A robot's flipper has two parallel side plates with a track running round them. Posts on the centreline help to hold the plates apart and make them work together.

- Plates: 6 mm aluminium, inner faces 72 mm apart. Each has a 5.5 mm hole on the post's axis.
- Webs beside the post, also 72 mm long, have their faces 17 mm from its axis.
- Load: a 790 N force at the tip, 278 mm from the hub's axis, may come on the inner plate, which turns freely on the hub. Six joints must pass its 220 N m to the outer plate: four web screws, two at 99 mm from that axis and two at 196 mm, and the posts at 109 and 183 mm. Shared in proportion to distance, about 283 N crosses the farther post sideways.
- Either plate must come off without disturbing the other.
- Eight a year, two for each flipper.

The post must match the webs' length, or the plates are drawn out of parallel. That makes the 72 mm between its faces the one size that matters. Everything else can be stock: 12 mm bright bar in 6061-T6, faced at both ends and never turned along its length.

Each end has its own M5 thread, 13 mm deep, so each plate is screwed on separately. A 16 mm screw through the 6 mm plate engages 10 mm, twice its diameter, which suits aluminium.

The sideways 283 N bends the farther post most at its ends, with 283 × 36 = 10,190 N mm. There the section is a 12 mm round with a 5 mm hole, and the stress is 62 MPa, about a quarter of the bar's yield strength. A 0.5 mm chamfer keeps burrs from holding the faces off the plates.

The model, in OpenSCAD:

```openscad
// Flipper post.

$fn = 96;

THREAD_D = 5;
THREAD_PITCH = 0.8;
TAP_RUN_OUT = 3;  // pitches drilled past a blind thread
LEAD_IN = 0.5;
EDGE_THREAD = 13;
PLATE_GAP = 72;
POST_D = 12;
FLIP = [180, 0, 0];
eps = 0.01;

module both_ends(length) {
    for (turn = [[0, 0, 0], FLIP])
        rotate(turn) translate([0, 0, length / 2]) children();
}

module drill(d, depth) {
    translate([0, 0, -depth]) cylinder(d = d, h = depth + eps);
}

// Blind tapped hole.
module tap(m, pitch, depth) {
    drill(m, depth);
    drill(m - pitch, depth + TAP_RUN_OUT * pitch);
}

// Round bar about Z with chamfered rims.
module barrel(d, length, size = LEAD_IN) {
    r = d / 2;
    z = length / 2;
    rotate_extrude()
        polygon([
            [0, -z], [r - size, -z], [r, -z + size],
            [r, z - size], [r - size, z], [0, z]
        ]);
}

difference() {
    barrel(POST_D, PLATE_GAP);
    both_ends(PLATE_GAP) tap(THREAD_D, THREAD_PITCH, EDGE_THREAD);
}
```
